This is the floor of a small indoor robot car. It joins both axles and carries everything else; 60 a year. Datum: centre line, midway between the axles, x to the tail, mm.
- Axles at x = ±90, 15 above the floor's top face.
- Steering pivots run in plain bushes, 5.5 outside diameter, at (−90, ±70).
- M3 screws from below: spacers (−104, ±38) and (−87, ±51); motor brackets (67 and 113, ±49 and ±61); pillars (−25 and 122, ±48); tail panel (120, ±38); battery holders (−17 and 37, ±56).
- A battery, 38 × 120, lies crosswise at x = 10 under two 20 wide straps that pass round the floor.
- Front tyres, 65 × 25, centred 20.5 outside the pivots, turn up to 33°.
- Steering-arm bolts, M3, at (−68, ±61.5), turn about the pivots with the tyres; their ends reach down to the floor's level.
- A key must reach a screw above (−90, 10.1).
- Load: 200 N down on the two front pillars, car on its wheels.

Everything mounts on one level, so a flat sheet does it: 2 mm 6061-T6, laser-cut and anodised, with no bends. The floor is 140 wide behind the front wheels. It can't stay that wide further forward, because at 33° the inner tyre swings in past y = 65 at this height. The steering-arm bolts come in further still, to y = 51. I narrow it to an 88 mm neck, which clears them by 5, and reach the pivots with ears 13 wide.

Pivot play becomes steering play, so the bush holes are cut small, then drilled and reamed, with a 0.3 lead-in on top. Four slots, 3 × 22, pass the straps. They leave 96 mm of width, the most stressed section: the rear wheels carry 200 × 65/180 = 72 N, and 72 × 101 / 64 mm³ gives 114 MPa, well under the alloy's yield of about 275. An 8 mm hole admits the key, and a 44 × 56 window opens the floor under the motors.

CAD program (FreeCAD, mm):

```python
"""Base plate."""

import math
import FreeCAD as App
import Part
from FreeCAD import Vector

SIDES = (-1, 1)
M3_CLEAR = 3.4
LEAD_IN = 0.3
WHEELBASE = 180
FRONT_AXLE, REAR_AXLE = -WHEELBASE / 2, WHEELBASE / 2
WALL = 2
BODY_REAR = 144
PILLAR_X, PILLAR_Y = (-25, 122), 48
PILLARS = [(x, side * PILLAR_Y) for x in PILLAR_X for side in SIDES]
PLATE_T, PLATE_CORNER = 2, 4
PLATE_FRONT = -110
PLATE_REAR = 128
NECK_HALF = 44
NECK_END = -60
FLOOR_HALF = 70
FLOOR_WIDE = -38
EAR_R, EAR_ROOT, EAR_HEEL = 6.5, 54, -83
STOP_SPACER = (-87, 51)  # steering stops: the inner wheel's arm and rod end meet a rear spacer 5 degrees past full lock, and 20 short of dead centre
SPACERS = [(x, side * y) for x, y in ((-104, 38), STOP_SPACER) for side in SIDES]
FLOOR_WINDOWS = [(90, 0, 44, 56)]  # x, y, length, width
KEY_HOLE = 8  # under the servo horn's screw
PAD_GAP = 1
TAIL_PAD_T = 10
TAIL_FACE = BODY_REAR - WALL - PAD_GAP - TAIL_PAD_T
TAIL_HALF = 43
TAIL_FLANGE = 16
TAIL_EAR = 10
TAIL_SCREWS = [(TAIL_FACE - TAIL_FLANGE + TAIL_EAR / 2, side * (TAIL_HALF - TAIL_EAR / 2)) for side in SIDES]
MOTOR_FACE = 70
BRACKET_HOLES = [(side * 23, y) for side in SIDES for y in (-9, -21)]
KINGPIN_Y = 70
BUSH_D = 5.5
SERVO_L = 40.4
SERVO_AXIS = 10.1
SERVO_Y = SERVO_L / 2 - SERVO_AXIS
BATTERY = (38, 120, 25)
BATTERY_X = 10
CRADLE_SCREW_X = 27
CRADLE_SCREW_Y = -4
STRAP_T = 1.2
STRAP_Y = 32
STRAP_SLOT = (3, 22)
KINGPINS = [(FRONT_AXLE, side * KINGPIN_Y) for side in SIDES]
CRADLE_SCREWS = [(BATTERY_X + a * CRADLE_SCREW_X, side * (BATTERY[1] / 2 + CRADLE_SCREW_Y)) for side in SIDES for a in SIDES]
BRACKET_SCREWS = [(REAR_AXLE + x, side * (MOTOR_FACE + y)) for side in SIDES for x, y in BRACKET_HOLES]


def upright_edges(shape):
    """The vertical edges of a shape centred on the plate's thickness."""
    return [e for e in shape.Edges if abs(e.CenterOfMass.z - PLATE_T / 2) < 1e-4]


def pins(points, diameter):
    return [Part.makeCylinder(diameter / 2, PLATE_T + 2, Vector(x, y, -1)) for x, y in points]


def rounded_block(x, y, length, width, radius):
    block = Part.makeBox(length, width, PLATE_T + 2, Vector(x - length / 2, y - width / 2, -1))
    return block.makeFillet(radius, upright_edges(block))


def axle_plate(nose, tail):
    """A plate's outline, with an ear for each kingpin; nose and tail are its right edge before and behind the ears."""
    half = [*nose, (PLATE_FRONT, NECK_HALF), (FRONT_AXLE - EAR_R, EAR_ROOT), (FRONT_AXLE - EAR_R, KINGPIN_Y), (FRONT_AXLE + EAR_R, KINGPIN_Y), (EAR_HEEL, NECK_HALF), *tail]
    points = [Vector(x, -y, 0) for x, y in half] + [Vector(x, y, 0) for x, y in half[::-1]]
    edges = []
    for a, b in zip(points, points[1:] + points[:1]):
        if a.y == b.y and abs(a.x + b.x - 2 * FRONT_AXLE) < 1e-6:
            # round the end of the ear
            top = Vector(FRONT_AXLE, math.copysign(KINGPIN_Y + EAR_R, a.y), 0)
            edges.append(Part.Arc(a, top, b).toShape())
        else:
            edges.append(Part.LineSegment(a, b).toShape())
    blank = Part.Face(Part.Wire(edges)).extrude(Vector(0, 0, PLATE_T))
    corners = [e for e in upright_edges(blank) if e.CenterOfMass.x > FRONT_AXLE + 2 * EAR_R or abs(e.CenterOfMass.y) < KINGPIN_Y - 0.01]
    blank = blank.makeFillet(PLATE_CORNER, corners)
    return blank.cut(pins(KINGPINS, BUSH_D) + pins(SPACERS, M3_CLEAR))


def bush_mouths(plate, z):
    return [e for e in plate.Edges if isinstance(e.Curve, Part.Circle) and abs(e.CenterOfMass.z - z) < 1e-4 and math.isclose(e.Curve.Radius, BUSH_D / 2)]


plate = axle_plate([], [(NECK_END, NECK_HALF), (FLOOR_WIDE, FLOOR_HALF), (PLATE_REAR, FLOOR_HALF)])

cutters = pins(PILLARS + BRACKET_SCREWS + CRADLE_SCREWS + TAIL_SCREWS, M3_CLEAR)
for a in SIDES:
    for b in SIDES:
        cutters.append(rounded_block(BATTERY_X + a * (BATTERY[0] + STRAP_T) / 2, b * STRAP_Y, *STRAP_SLOT, 0.8))
cutters += pins([(FRONT_AXLE, SERVO_Y)], KEY_HOLE)
for x, y, length, width in FLOOR_WINDOWS:
    cutters.append(rounded_block(x, y, length, width, PLATE_CORNER))
plate = plate.cut(cutters)
plate = plate.makeChamfer(LEAD_IN, bush_mouths(plate, PLATE_T))

result = plate
Part.show(result)
```
